At the wrist end of a manipulator's levelling link, two plates connect a round tube to the hub it pulls on; this is one of them. Distances run from the hub's axis back along the tube. The hub is 100 mm across. The tube, 101.6 mm across with an 8 mm wall, starts at 65 mm and lies between the two plates, touching each along a line, with M12 threads in its sides at 300 and 390 mm. A rubbing pad, 70 mm long and 120 mm high, is welded centrally on the outer face at 215 mm. The link pulls with up to 65 kN, in foundry dust and heat. The year's need is 24.

Each plate takes half the pull, 32.5 kN, straight along its length, so I cut a flat, slightly tapered plate from 12 mm S355 by laser.

Round the hub it is 136 mm across with a 100.3 mm hole. That is its weakest section: 32.5 kN on 35.7 × 12 mm gives 76 MPa, before the welded hub helps.

From there it tapers to 124 mm at its far end, 480 mm from the hub, and so lies along 415 mm of tube. At the pad it is about 130 mm high, which leaves 5 mm above and below for the pad's seam.

A flat plate on a round tube touches only along a line and would rock while it is welded. Two 13.5 mm holes at 300 and 390 mm take M12 screws, which pull it against the tube and fix its place and angle.

The part in CadQuery (millimetres):

```python
"""Nose cheek."""

import math
import cadquery as cq


def polar(r, angle, origin=(0, 0)):
    return origin[0] + r * math.cos(math.radians(angle)), origin[1] + r * math.sin(math.radians(angle))


def heading(a, b):
    return math.degrees(math.atan2(b[1] - a[1], b[0] - a[0]))


WELD_GAP = 0.3
CLEAR = {3: 3.4, 4: 4.5, 5: 5.5, 6: 6.6, 8: 9, 10: 11, 12: 13.5, 16: 17.5, 20: 22}
LINK_HUB_D = 100
EYE_R = 65
CHEEK_T = 12
NOSE_CHEEK = 480
CHEEK_SCREWS = [(300, 0), (390, 0)]


def link_cheek(length, half):
    eye_r, corner_r = EYE_R + 3, 10
    low, high = (length - corner_r, corner_r - half), (length - corner_r, half - corner_r)
    # direction from the centres to the points where the lower flank touches the arcs
    touch = heading((0, 0), low) + math.degrees(math.asin((eye_r - corner_r) / math.hypot(*low))) - 90
    return (
        cq.Workplane("XY")
        .moveTo(*polar(eye_r, touch))
        .lineTo(*polar(corner_r, touch, low))
        .threePointArc(polar(corner_r, touch / 2, low), (length, low[1]))
        .lineTo(length, high[1])
        .threePointArc(polar(corner_r, -touch / 2, high), polar(corner_r, -touch, high))
        .lineTo(*polar(eye_r, -touch))
        .threePointArc((-eye_r, 0), polar(eye_r, touch))
        .close()
        .extrude(CHEEK_T)
        .faces(">Z")
        .workplane(origin=(0, 0, 0))
        .hole(LINK_HUB_D + WELD_GAP)
    )


result = (
    link_cheek(NOSE_CHEEK, 62)
    .faces(">Z")
    .workplane(origin=(0, 0, 0))
    .pushPoints(CHEEK_SCREWS)
    .hole(CLEAR[12])
)
```
